- Body of a short servo motor for a robot's wrist axes; three per arm, 1,200 a year.
- Datum: the front mounting face. The plate it bolts to has a Ø26.4 hole and four M3 clearance holes on Ø36 at 45°; the screws reach 5 mm in.
- Steel stator Ø42 × 24 mm, from 6 to 30 mm behind the datum. It may reach 95 °C and must not slip at 1.2 N m.
- Front shaft bearing 8 × 19 × 6, from 4.5 mm behind the datum to 1.5 mm ahead.
- An end shield centres in the same bore as the stator's outside and is screwed on from behind, 32 mm behind the datum.
- The motor must fit a pocket 49 mm wide.

Width is scarce: a 42 mm stator in a 49 mm pocket. I turn the body from 6061-T6 bar to Ø46, which leaves a wall of 2 mm round the stator.

No thread fits in that wall, so the last 7 mm widen into a flange milled to 46.4 mm square. Its corners reach Ø57 and hold four M2.5 threads on Ø51 for the end shield.

The stator's seat is Ø41.92. Aluminium outgrows steel by 12 × 10⁻⁶ × 75 × 42 = 0.04 mm at 95 °C, so half of the 0.08 mm interference remains. The bearing's seat is bored in the same chucking, which keeps the rotor central.

In front a Ø26 pilot, 2.5 mm high, places the motor to within 0.2 mm and makes room for the bearing. The M3 threads pass right through the 6 mm front wall; the screws end 1 mm short of the stator.

The model, in OpenSCAD:

```openscad
// Wrist motor housing.

$fn = 96;

eps = 0.01;
SHRINK = 0.08;
SLIP = 0.02;  // the play of a bearing's second ring, which is pushed in by hand and floats or is bonded
PITCH = [[2.5, 0.45], [3, 0.5]];  // thread diameter, pitch
SERVO_PILOT = 2.5;
WRIST_SERVO_SIDE = 46;
WRIST_SERVO_PILOT_D = 26;
WRIST_SERVO_BOLTS = [36, 4, 3];  // bolt circle, count, thread
WRIST_STATOR = [24, 42, -30, -6];
WRIST_FLANGE = [57, -32, -25];  // the housing's square rear flange: across its corners, from and to
WRIST_SHIELD_BOLTS = [51, 4, 2.5];
DRIVE_END_BEARING = [8, 19, 6];
WRIST_BEARINGS = [-4.5, -34];
WRIST_STATOR_SEAT = WRIST_STATOR[1] - SHRINK;
SHAFT_HOLE = 16;
CHAMFER = 0.3;  // lead-in on each open edge


module tapped(bolts, depth, start = 0) {
    d = bolts[2];
    pitch = lookup(d, PITCH);
    for (k = [0 : bolts[1] - 1])
        rotate(start + 360 * k / bolts[1])
            translate([bolts[0] / 2, 0, 0]) {
                translate([0, 0, -depth])
                    cylinder(h = depth + eps, d = d);
                translate([0, 0, -depth - 2 * pitch])
                    cylinder(h = 2 * pitch + eps, d = d - pitch);
            }
}


module rounded(side, corner) {
    offset(r = corner)
        square(side - 2 * corner, center = true);
}


// The (radius, z) section of the turned outside and bore.
module half_section() {
    c = CHAMFER;
    start = WRIST_FLANGE[1];
    flange = WRIST_FLANGE[0] / 2;
    body = WRIST_SERVO_SIDE / 2;
    pilot = WRIST_SERVO_PILOT_D / 2;
    stator = WRIST_STATOR_SEAT / 2;
    bearing = (DRIVE_END_BEARING[1] + SLIP) / 2;
    bearing_end = WRIST_BEARINGS[0] + DRIVE_END_BEARING[2];
    shaft = SHAFT_HOLE / 2;

    polygon([
        // outside, from the rear up
        [flange - c, start], [flange, start + c],
        [flange, WRIST_FLANGE[2] - c], [flange - c, WRIST_FLANGE[2]],
        [body, WRIST_FLANGE[2]],
        [body, -c], [body - c, 0],
        [pilot, 0],
        [pilot, SERVO_PILOT - c], [pilot - c, SERVO_PILOT],
        // bore, from the front down
        [shaft + c, SERVO_PILOT], [shaft, SERVO_PILOT - c],
        [shaft, bearing_end + c], [shaft + c, bearing_end],
        [bearing, bearing_end],
        [bearing, WRIST_STATOR[3] + c], [bearing + c, WRIST_STATOR[3]],
        [stator, WRIST_STATOR[3]],
        [stator, start + c], [stator + c, start]
    ]);
}


module wrist_flange_outline() {
    rounded(WRIST_SERVO_SIDE + 0.4, 3);
}


PRINT = 30;  // the square that trims the flange runs twice this far to each side of the mounting face

difference() {
    intersection() {
        rotate_extrude($fn = 192)
            half_section();
        linear_extrude(4 * PRINT, center = true)
            wrist_flange_outline();
    }
    tapped(WRIST_SERVO_BOLTS, 7.2, 45);
    translate([0, 0, WRIST_FLANGE[1]])
        mirror([0, 0, 1])
            tapped(WRIST_SHIELD_BOLTS, 8, 45);
}
```
